A stove's hand valve needs its moving part: a screwed spindle that shuts off the gas and meters it to a 0.2 mm jet. Positions are distances outward from the stove's upright axis, with the valve shut.

- Seat: 2 mm reamed bore, its edge at -0.9, opening at 45° to 3.4 mm at -0.2. The bore is 2.6 deep.
- Thread in the body: M5 x 0.5, from 0.7 to 7.7.
- Two O-rings, 4 x 1.2, run in a 6 mm bore from 7.7 to 13.5.
- Mouth: 6.8 mm bore from 14.2 to 20.5.
- A 2 mm pin crosses the mouth at 15.6, 3 mm off the spindle's axis. It must end the opening after two turns.
- The knob grips a 5 mm diameter from 32.5 to 39.
- A quarter turn should give nearly full flow.
- Hand torque reaches 0.6 Nm, and forcing it shut must not wedge it.
- 8 bar of butane-propane; 200,000 a year.

Everything here is round about one axis, so it is turned from free-cutting brass, with needle, cone, thread and grooves in one chucking to keep them true.

The needle tapers 5° a side and shuts on the edge of the seat bore. A quarter turn draws it back 0.125 mm and opens 0.068 mm², twice the jet's 0.031. It is 1.2 mm long, so its point stays in the bore over the 1 mm of travel. A 45° cone stands 0.2 mm clear behind it and lands before a hard hand can drive the needle far in.

The O-ring grooves leave 0.95 mm for a 1.2 cord, a squeeze of 21%. A wider groove straddles the pin, and its inner flank meets it after two turns. The root there is 3.7 mm across and sees 60 MPa in shear at 0.6 Nm. The 5 mm stem is knurled at its end for the knob.

CAD program (OpenSCAD, mm):

```openscad
// Spindle, drawn along Z: z = 0 is the stove's upright axis, +Z points outward, and the names in _x are places along it.

$fn = 96;

stem_d = 5;
stem_end = 39;
seat_d = 2;
seat_x = -0.9;
cone_angle = 45;
cone_r = 1.7;
needle_angle = 5;
needle_l = 1.2;
cone_gap = 0.2;  // the cone behind the needle stands clear, and lands before a hard hand can wedge the needle 0.02 into the bore
spindle_thread = 5;
spindle_pitch = 0.5;
spindle_turns = 2;
thread_from = 1.7;
thread_to = 7.2;
overtravel = 0.5;  // only needle and cone stop the spindle: all else leaves it this much further
land_r = 2.95;
journal_d = 6.65;
groove_w = 1.6;
groove_depth = 0.9;
groove_xs = [8.7, 10.8];
pin_d = 2;
stop_x = 15.6;
stop_y = 3;

// A groove in a turned part, as a half profile to take away.
module relief(start, end, root) {
    translate([root, start])
        square([3, end - start]);
}

// Where the conical mouth of the seat has radius r.
function cone_x(r) = seat_x + (r - seat_d / 2) / tan(cone_angle);

stop_groove = [stop_x - pin_d / 2 - spindle_turns * spindle_pitch, stop_x + pin_d / 2 + overtravel, stop_y - pin_d / 2 - 0.15];
spindle_grooves = [
    [thread_to, thread_to + 1, 2.1],
    for (x = groove_xs) [x, x + groove_w, land_r - groove_depth],
    stop_groove
];
journal_end = stop_groove[1] + 1.3;
point_x = seat_x - needle_l;
needle_slope = tan(needle_angle);
root_x = seat_x + cone_gap / (1 - needle_slope / tan(cone_angle));
needle = [for (x = [point_x, root_x]) [seat_d / 2 + (x - seat_x) * needle_slope, x]];
spindle_profile = [
    each needle,
    [cone_r, cone_x(cone_r) + cone_gap],
    [cone_r, thread_from],
    [spindle_thread / 2 - 0.3, thread_from],
    [spindle_thread / 2, thread_from + 0.3],
    [spindle_thread / 2, thread_to + 1],
    [land_r - 0.15, thread_to + 1],
    [land_r - 0.15, groove_xs[0] + 0.5],
    [land_r, groove_xs[0] + 1],
    [land_r, stop_x - 0.5],
    [journal_d / 2, stop_x + 0.5],
    [journal_d / 2, journal_end],
    [stem_d / 2, journal_end + 0.8],
    [stem_d / 2, stem_end - 0.5],
    [stem_d / 2 - 0.3, stem_end]
];

module spindle() {
    rotate_extrude()
        difference() {
            polygon([[0, point_x], each spindle_profile, [0, stem_end]]);
            for (groove = spindle_grooves)
                relief(groove[0], groove[1], groove[2]);
        }
}

spindle();
```
